In the camera tower of a soccer robot, two level plates must stay parallel and a fixed distance apart. Three of these pieces stand between them.

Datum: the lower plate's top face.

- Upper plate's underside: 12 mm above the datum
- One M4 screw runs through each piece, from below; take 4 kN of clamping force
- The three screws are spread evenly on a 58 mm radius
- Knocks of 25 g add about 500 N to one piece
- Plates are aluminium, 3 and 5 mm thick
- The mirror above makes uneven lengths visible as tilt, so all three in a set should match
- 18 a year

The piece is a short column in compression. A tube of 8 mm outside and 5 mm inside has 31 mm² of section. With clamping and knock together, 4,500 N gives about 147 MPa, against 275 MPa for 6061-T6.

The 5 mm bore passes an M4 screw freely. The wall is 1.5 mm.

Length is the only size that matters to the mirror. Sawing all three of a set against the same stop keeps them equal, even if the whole set is slightly off 12 mm. On a 58 mm radius, an error of 0.1 mm in one piece tilts the plate by 0.1 / 87 rad, or 0.07°. The tube is anodised after sawing.

CAD program (FreeCAD, mm):

```python
"""Vision spacer."""

import FreeCAD as App
import Part
from FreeCAD import Vector

HEAD_Z = 551
HEAD_T = 3
VISION_Z = 566

d = 8
bore = 5
length = VISION_Z - HEAD_Z - HEAD_T

result = Part.makeCylinder(d / 2, length).cut(Part.makeCylinder(bore / 2, length))
Part.show(result)
```
